- In a refrigerated bath, this fixed restriction drops R134a from condenser pressure (up to 16 bar) to evaporator pressure. It should pass enough for about 200 W of cooling with the bath at 20 °C, and needs no adjustment.
- Datum: mouth of the drier's outlet; x right, y rearward, z up, mm.
- Drier outlet: copper, bore 2.1 for 12 mm, then widening; opens rearward.
- Evaporator inlet: copper, bore 2.1 for 20 mm, then 6.8; mouth at (74.9, 16, 346), opens rearward.
- A steel mast, 24 wide, is centred on y = -30 with its face at x = -9.5. It has slots for cable ties at z = 23 and z = 103.
- An insulated pipe 21.5 across stands upright at (13.9, 16), from z = 172 to 194, between two bends, and can take a tie.
- Room: the compressor's shell reaches out to x = 22 at y = -74 and recedes behind that; nothing may pass y = 30.
- The compressor shakes the cabinet.
- Yearly need: 2,000.

A long, fine copper tube meters the refrigerant with nothing to set. I choose a 0.8 mm bore and 2.95 m of length for 200 W; that is an estimate, to be tested on the first unit. A 0.6 mm wall makes the outside 2.0 mm, which leaves 0.05 mm all round for brazing in both 2.1 mm sockets.

The direct route uses only about 0.45 m. The rest is wound into 9.5 turns of about 263 mm, or 2.5 m. At 2.6 mm pitch the coil is 27 mm thick and fits between mast and compressor. Its turns are 80 mm high, so the mast's two ties catch them at bottom and top. The odd half turn lets the tube enter forward at the bottom and leave rearward at the top, toward the evaporator.

Above the coil it rises along the insulated pipe, where a third tie steadies it. The end bends have a 10 mm radius.

At the drier the tube goes in 15 mm, 3 mm past the narrow bore, which keeps brazing filler away from its open end.

At the evaporator the narrow bore is 20 mm long, so the tube goes in 23 mm and ends 3 mm past it there too. If it went in only 10 mm, it would end 10 mm short of the wide bore, where filler can reach its open end and block it.

CAD program (FreeCAD, mm):

```python
"""Capillary. x right, y rearward, z up; the mouth of the drier's outlet, the brief's datum, lies at (-88.85, 160, 52)."""

import math

import FreeCAD as App
import Part
from FreeCAD import Vector

T = 1.21
HEAVY = 1.52
PLAY, SKIRT_PLAY = 0.2, 0.3  # gaps between the cabinet's sheets, which help to set the mast's place
DECK_W = 208
CAB_X = DECK_W / 2 - T - SKIRT_PLAY
BASE_X = CAB_X - 2 * T - PLAY
BIG_D = 9.5
SUCTION_Y = 176
DRIER_D = 19
DRIER_L = 90
MAST_X = HEAVY - BASE_X
MAST_Y = 130
DRIER_AT = (MAST_X + DRIER_D / 2, 70, 52)
SLEEVE_T = 6
TAIL_X = 14
TAIL_Y = 150
TAIL_Z = 398
FEED_Y = TAIL_Y + 14
CAPILLARY_D = 2
CAPILLARY_WALL = 0.6
CAPILLARY_R = 10
LOOP_R, LOOP_L, LOOP_Z, LOOP_PITCH, LOOP_TURNS = 40, 86, 115, 2.6, 9.5
SHAKE_X = -75
LOOP_X, RISE_Y = MAST_X + LOOP_PITCH / 2, SUCTION_Y + BIG_D / 2 + SLEEVE_T + CAPILLARY_D / 2
LOOPS = [(LOOP_X + (k + 1) // 2 * LOOP_PITCH / 2, MAST_Y + (-1, -1, 1, 1)[k % 4] * LOOP_L / 2, LOOP_Z + (-1, 1, 1, -1)[k % 4] * LOOP_R)
         for k in range(round(4 * LOOP_TURNS))]
CAPILLARY = [(DRIER_AT[0], DRIER_AT[1] + DRIER_L - 15, DRIER_AT[2]), (DRIER_AT[0], 180, DRIER_AT[2]), (LOOP_X, 180, LOOPS[0][2]), *LOOPS,
             (LOOPS[-1][0], RISE_Y, LOOPS[-1][2]), (SHAKE_X, RISE_Y, 290), (-TAIL_X, RISE_Y, 350), (-TAIL_X, RISE_Y, TAIL_Z),
             (-TAIL_X, FEED_Y - 11, TAIL_Z)]  # 23 into the evaporator's inlet, 3 past its narrow bore
CAPILLARY_RADII = [*[CAPILLARY_R] * 2, *[LOOP_R] * len(LOOPS), *[CAPILLARY_R] * 4]
points = [Vector(*p) for p in CAPILLARY]
d = CAPILLARY_D
wall = CAPILLARY_WALL
radius = CAPILLARY_RADII

# straight runs joined by tangent arcs
edges = []
start = points[0]
for before, corner, after, r in zip(points, points[1:], points[2:], radius):
    back = (before - corner).normalize()
    ahead = (after - corner).normalize()
    half = back.getAngle(ahead) / 2
    setback = r / math.tan(half)
    bend_start = corner + back * setback
    bend_middle = corner + (back + ahead).normalize() * (r / math.sin(half) - r)
    bend_end = corner + ahead * setback
    edges.append(Part.LineSegment(start, bend_start).toShape())
    edges.append(Part.Arc(bend_start, bend_middle, bend_end).toShape())
    start = bend_end
edges.append(Part.LineSegment(start, points[-1]).toShape())
path = Part.Wire(edges)


def rod(r):
    """A solid round rod along the path."""
    profile = Part.Wire(Part.Circle(points[0], points[1] - points[0], r).toShape())
    return path.makePipeShell([profile], True, False)


pipe = rod(d / 2).cut(rod(d / 2 - wall))

result = pipe
Part.show(result)
```
